Design the cover that closes the battery bay in the belly of a see-through toy quadcopter. Toy rules want it locked by a screw that stays with it. Take the bay's centre and the belly's surface as datum, with heights going up into the bay.

The opening is an octagon, 38.6 mm across flats with 6.1 mm corners. Ribs inside end at 0.9. At y = -19.3 a slot 5.6 wide lies behind a ledge whose top is at 0.9, and reaches 1.5 beyond the opening. At y = +19.3, x = -5.6, a slot 4.3 wide has its ledge at 7.5 and is open upward through the bay's roof. An M2 insert faces down at (0, 15.9), height 4.9. Its screw is 6 long, with a 3.5 head and a 1.45 neck of 3.5.

The cell, 37 × 25 mm and 10.5 g, has its underside at 2.3 and rests on a 2 mm foam pad, 22 × 14 mm. It gets warm in flight. Its connector hangs at y = -16, from x = -5 to 7.5, underside at 1.8.

The cover must close by hand and then lock, so it hooks in on one side and snaps on the other before the screw is turned. I mould it in clear ABS as a plate 1.05 mm thick, with 0.2 mm of play to the opening.

The tab is 5 mm wide and reaches 1.2 mm over its ledge. Opposite it, a catch 3.6 mm wide laps its ledge by 0.35 mm; its underside slopes, so a firm pull frees it. A pocket through the plate under the barb lets the mould draw without a slide.

The catch must find its own way in while the cover is still tilted. With the tab hooked, a slope on the nose that started at y = 18.8 would put the nose's outer corner 39.0 mm from the plate's lower edge on the tab's side. The opening is 38.6 mm, so the flat nose would land on the rim, about 0.4 mm too far out. I therefore start the slope at y = 18.2, which makes the distance 38.45 mm and lets the nose in with 0.15 mm to spare. The catch still bends by about 0.9 mm at the mouth, with up to 3 % strain at its root, so the first mouldings must be opened and shut a few hundred times to show whether the ABS stands it.

The screw's head sinks into a 4.3 mm well, above which a 0.9 mm lip is tapped M2. The thread is wound through the lip once; after that the neck turns freely in it, and the undone screw hangs by its thread and serves as a handle.

Vent slots 2.4 mm wide surround the pad for cooling, and a low rib supports the connector.

The model, in build123d:

```python
"""Battery door. Heights are above the floor under the craft, so the belly's surface is at z = 7.5. The z axis is the hub's, and runs through the bay's centre."""

import math
from build123d import *

WALL = 0.9  # the thinnest that fills in ABS
DRAFT = 1.0
RIB_DRAFT = 0.6
HUB_BOTTOM = 7.5
BAY_HALF = 19.3
BAY_CORNER = 6.1
DOOR_T = 1.05
DOOR_PLAY = 0.2
DOOR_TAB_W = 5
DOOR_TAB_L = 1.2
DOOR_TAB_T = 1.1
DOOR_TOP = HUB_BOTTOM + WALL
DOOR_CATCH_X, DOOR_CATCH_W, DOOR_CATCH_Z, DOOR_BARB = -5.6, 3.6, 15.0, 0.35  # holds the door shut with about 6 N; the undone screw stands out as a handle
DOOR_SCREW_Y = 15.9
DOOR_SCREW_Z = 9.0
DOOR_SCREW_D = 2
DOOR_WELL_D = 4.3
INSERT_Z = 12.4
CELL_SOCKET_AT = (-5, -16, 12.5)
CELL_SOCKET_L = 6.4
CELL_SOCKET_H = 6.5
CELL_PLUG_H = 6
ON_FLOOR = (Align.CENTER, Align.CENTER, Align.MIN)


def tan(degrees):
    return math.tan(math.radians(degrees))


def post(places, d, z0, z1, draft=RIB_DRAFT, mode=Mode.ADD):
    """Round bosses, pegs or cored holes."""
    high = abs(z1 - z0)
    with Locations(*[Location((x, y, z0), (0 if z1 > z0 else 180, 0, 0)) for x, y in places]):
        if draft:
            Cone(d / 2, d / 2 - high * tan(draft), high, align=ON_FLOOR, mode=mode)
        else:
            Cylinder(d / 2, high, align=ON_FLOOR, mode=mode)


def bore(places, d, z0, z1, draft=0):
    post(places, d, z0, z1, draft, Mode.SUBTRACT)


def rib(x0, x1, y0, y1, z0, z1, angles=(0,), draft=RIB_DRAFT, mode=Mode.ADD):
    """A four-sided rib or window, repeated at these angles about the hub's axis."""
    length, width, high = x1 - x0, y1 - y0, abs(z1 - z0)
    lean = high * tan(draft)
    base = Plane((x0, y1, z0), (1, 0, 0), (0, -1, 0)) if z1 > z0 else Plane((x0, y0, z0), (1, 0, 0), (0, 1, 0))
    solid = Solid.make_wedge(length, high, width, lean, lean, length - lean, width - lean, base)
    add([solid.rotate(Axis.Z, a) for a in angles], mode=mode)


def window(x0, x1, y0, y1, z0, z1, angles=(0,), draft=RIB_DRAFT):
    rib(x0, x1, y0, y1, z0, z1, angles, draft, Mode.SUBTRACT)


def octagon(half, corner, z=0):
    with BuildSketch(Plane.XY.offset(z)) as outline:
        Rectangle(2 * half, 2 * half)
        chamfer(outline.vertices(), corner)
    return outline.sketch


top, face, edge, screw = DOOR_TOP, DOOR_TOP - DOOR_T, BAY_HALF - DOOR_PLAY, [(0, DOOR_SCREW_Y)]
barb = BAY_HALF - (DOOR_CATCH_Z - HUB_BOTTOM) * tan(DRAFT) + DOOR_BARB
with BuildPart() as door:
    extrude(octagon(edge, BAY_CORNER, face), amount=DOOR_T)
    rib(-DOOR_TAB_W / 2, DOOR_TAB_W / 2, -edge, DOOR_T - edge, top, top + 0.1, draft=0)
    rib(-DOOR_TAB_W / 2, DOOR_TAB_W / 2, -BAY_HALF - DOOR_TAB_L, DOOR_T - edge, top + 0.1, top + 0.1 + DOOR_TAB_T, draft=0)
    with BuildSketch(Plane.YZ.offset(DOOR_CATCH_X)) as catch:
        Polygon((edge - 0.15, top), (edge - 0.07, DOOR_CATCH_Z - 0.05), (barb, DOOR_CATCH_Z + 0.4), (barb, DOOR_CATCH_Z + 0.6), (edge - 0.9, DOOR_CATCH_Z + 1.7),
                (edge - DOOR_T - 0.1, DOOR_CATCH_Z + 1.7), (edge - DOOR_T - 0.25, top), align=None)  # the nose's slope starts far enough in to enter the opening while the door is tilted
    extrude(amount=DOOR_CATCH_W / 2, both=True)
    window(DOOR_CATCH_X - DOOR_CATCH_W / 2, DOOR_CATCH_X + DOOR_CATCH_W / 2, edge - 0.15, BAY_HALF, face, top, draft=0)  # lets the mould draw from under the barb
    rib(CELL_SOCKET_AT[0] + 1, CELL_SOCKET_AT[0] + CELL_SOCKET_H + CELL_PLUG_H - 1, CELL_SOCKET_AT[1] - 0.5, CELL_SOCKET_AT[1] + 0.5, top, CELL_SOCKET_AT[2] - CELL_SOCKET_L / 2)
    post(screw, DOOR_WELL_D + 2 * WALL, top, DOOR_SCREW_Z + WALL)
    post(screw, DOOR_SCREW_D + 0.3 + 2 * WALL, DOOR_SCREW_Z + WALL, INSERT_Z)
    bore(screw, DOOR_WELL_D, face, DOOR_SCREW_Z, RIB_DRAFT)
    bore(screw, DOOR_SCREW_D, DOOR_SCREW_Z, INSERT_Z)  # the lip, tapped M2
    bore(screw, DOOR_SCREW_D + 0.3, INSERT_Z, DOOR_SCREW_Z + WALL, RIB_DRAFT)
    with BuildSketch(Plane.XY.offset(face)):  # vents all round the pad
        with GridLocations(29.2, 4.0, 2, 6):
            SlotOverall(6.0, 2.4)
        with GridLocations(4.0, 20.4, 5, 2):
            SlotOverall(4.4, 2.4, rotation=90)
        with Locations(*[(x, -DOOR_SCREW_Y) for x in (-11, 11)]):
            SlotOverall(4.4, 2.4)
    extrude(amount=DOOR_T, mode=Mode.SUBTRACT)
    for x in (-7, 7):  # nail grips
        rib(x - 2.5, x + 2.5, DOOR_SCREW_Y - 0.5, DOOR_SCREW_Y + 0.5, face, face - 0.4)

result = door.part
```
